An upright servo motor stands in a well on top of a robot's turret, and its upper part sticks out. It needs a cover against carton dust and dripping liquid.

- The well ends in a flat ring, 152 mm inside and 175 outside.
- Four M4 threads, 10 deep, are equally spaced on a 164 mm circle in that ring.
- The motor rises 93 mm above the ring. With its plugs it fills a circle of 140 mm about the well's axis.
- The cover comes off whenever the motor is serviced, with a hand tool.
- It carries no load.
- 300 pieces a year; press tools won't pay.

The motor wants a round cap without seams on top, where liquid could enter. Spinning gives that from one blank, and at 300 a year it needs only a mandrel. I use 3003 aluminium, 2 mm thick, which is soft enough to spin.

The inside is 148 mm across and 102 high. That leaves 4 mm beside the plugs and, with a 1 mm gasket under the brim, 10 mm above the motor. The crown's edge has an inside radius of 12 mm, so the sheet flows round it.

A brim of 174 mm lies over the ring, with four 4.5 mm holes. The bend into the brim has a radius of only 2 mm on its upper side. It ends at radius 78, and an M4 cap head begins at 78.5, so the heads sit flat.

Liquid runs down the wall to the joint under the brim, and could creep in between bare metal faces. So a flat rubber gasket goes under the brim, 1 mm thick, 154 mm inside and 174 outside, with the same four holes. It is a separate piece, cut from sheet. Through brim and gasket, M4 x 10 screws reach 7 mm into the ring's threads.

The model, in build123d:

```python
"""Motor hood, drawn upside down: the crown's inside lies on z = 0, and the brim's seat on z = 102.

A 1 mm rubber gasket, which is not drawn, goes between that seat and the well's ring.
"""

import math
from build123d import *

def polar(radius, angle, about=(0, 0)):
    return (about[0] + radius * math.cos(math.radians(angle)), about[1] + radius * math.sin(math.radians(angle)))


def ring(circle, count, start=0, about=(0, 0)):
    return [polar(circle / 2, start + 360 * k / count, about) for k in range(count)]


CLEAR = {3: 3.4, 4: 4.5, 5: 5.5, 6: 6.6, 8: 9, 10: 11, 14: 15.5}
SHEET = 2
WELL = 176
HOOD_SCREWS, HOOD_BORE, HOOD_HEIGHT, HOOD_ROUND = ring(164, 4, 105), 148, 102, 12
DOWN = (Align.CENTER, Align.CENTER, Align.MAX)
HOOD_BEND = 2

with BuildPart() as hood:
    with BuildSketch(Plane.XZ) as wall:
        inner, brim = HOOD_BORE / 2, WELL / 2 - 1
        Polygon((0, 0), (inner, 0), (inner, HOOD_HEIGHT), (brim, HOOD_HEIGHT), (brim, HOOD_HEIGHT - SHEET), (inner + SHEET, HOOD_HEIGHT - SHEET), (inner + SHEET, -SHEET), (0, -SHEET), align=None)
        for corner, radius in (((inner, 0), HOOD_ROUND), ((inner + SHEET, -SHEET), HOOD_ROUND + SHEET), ((inner, HOOD_HEIGHT), HOOD_BEND + SHEET), ((inner + SHEET, HOOD_HEIGHT - SHEET), HOOD_BEND)):
            fillet(wall.vertices().sort_by_distance(corner)[0], radius)
    revolve(axis=Axis.Z)
    with Locations(*[(x, y, HOOD_HEIGHT) for x, y in HOOD_SCREWS]):
        Cylinder(CLEAR[4] / 2, SHEET, align=DOWN, mode=Mode.SUBTRACT)

result = hood.part
```
